- Side plate of a strap reel. Two clamp each coil, one behind and one in front; one shape for both is wanted.
- Datum: the plane where the disc touches the coil, on the reel's axis.
- Coil: paper core of 406 mm bore, to be centred within 2 mm; up to 600 mm across.
- Rear hub: 23.8 mm pilot, 54 mm flange. Front: a 23.8 mm sleeve, and a clamp nut that presses on a ring of 38 to 47 mm diameter. Both bear on the disc's outer side, 4.1 mm from the datum towards the coil.
- The cart's uprights begin 33 mm outside the datum.
- Load: 500 to 700 N of clamp at the centre; about 2,500 N when a hand leans on the nut with the reel held.
- Hands touch the rim.
- At most 2.7 kg each.
- Damp bays; 6,000 a year.

At 610 mm across, weight decides the sheet: 0.91 mm gives 2.4 kg, while 1.2 mm would give 3.1. Thin sheet needs shape, and 6,000 a year pays for draw tools, so the disc is pressed from DC01. Bare, that would rust in damp bays, so it is painted all over.

A sloping shoulder, 16 mm deep, enters the core. Its 3 mm radius runs out at 405.5 mm, so the core is centred within about 1 mm and still lies on the flat ring. 

Inside the shoulder the floor falls another 8 mm as a shallow cone, so that it bears the clamp force as a shell rather than a flat plate. At 2,500 N the centre still sinks an estimated 2 mm for good, which the nut takes up. A 19 mm dome brings the centre back out to the hub and nut. Its 24 mm hole fits pilot and sleeve alike.

The rim is curled away from the coil to 6.5 mm, which stiffens it and hides the cut edge.

CAD program (CadQuery, mm):

```python
"""Disc."""

import math

import cadquery as cq

DISC_D, CURL_D, CURL_ANGLE = 610, 6.5, 290
DISC_T = 0.91  # sheet; the rear disc is the front one turned round
SHOULDER_D, FLOOR_D, RECESS = 402, 384, 16  # the shoulder and its radius lie inside the 406 mm core
DISH = 8  # the floor falls toward the dome: as a cone it bears the clamp
DOME_D, DOME_TOP_D, DOME_H, DOME_CROWN = 114, 56, 19, 1.5
DISC_RADII = 4, 100, 4, 6, 3  # dome's top, crown and foot, the floor's edge, the shoulder
DISC_HOLE = 24
DOME_Z = DOME_H - RECESS - DISH


def bend(centre, radius, side, directions):
    """The points of an arc where it runs in the given directions; side is 1 for a left turn, -1 for a right."""
    return [centre + cq.Vector(d.y, -d.x) * (side * radius) for d in directions]


def disc_arcs(depth=0.0, curl=CURL_ANGLE):
    """The bends of dome, dished floor, shoulder and curled rim, at a depth in the sheet from the face toward the coil."""
    crown = ((DOME_D + DOME_TOP_D) / 4, DOME_Z + DOME_CROWN - DOME_H / 2)
    points = [cq.Vector(*p) for p in (
        (DISC_HOLE / 2, DOME_Z), (DOME_TOP_D / 2, DOME_Z), crown, (DOME_D / 2, -RECESS - DISH), (FLOOR_D / 2, -RECESS),
        (SHOULDER_D / 2, 0), ((DISC_D - CURL_D) / 2, 0))]
    arcs = []
    for before, corner, after, radius in zip(points, points[1:], points[2:], DISC_RADII):
        u, v = (corner - before).normalized(), (after - corner).normalized()
        turn = math.atan2(u.cross(v).z, u.dot(v))
        side = math.copysign(1, turn)
        centre = corner - u * (radius * math.tan(abs(turn) / 2)) + cq.Vector(-u.y, u.x) * (side * radius)
        arcs.append(bend(centre, radius - side * depth, side, (u, (u + v).normalized(), v)))

    angles = [math.radians(a) for a in (0, curl / 2, curl)]
    arcs.append(bend(points[-1] + cq.Vector(0, CURL_D / 2), CURL_D / 2 - depth, 1,
                     [cq.Vector(math.cos(a), math.sin(a)) for a in angles]))
    return arcs


profile = cq.Workplane("XZ").moveTo(DISC_HOLE / 2, DOME_Z)
for start, middle, end in disc_arcs():
    profile = profile.lineTo(start.x, start.y).threePointArc(middle, end)
for start, middle, end in reversed(disc_arcs(DISC_T)):
    profile = profile.lineTo(end.x, end.y).threePointArc(middle, start)

disc = profile.lineTo(DISC_HOLE / 2, DOME_Z + DISC_T).close().revolve(360, (0, 0, 0), (0, 1, 0))

result = disc
```
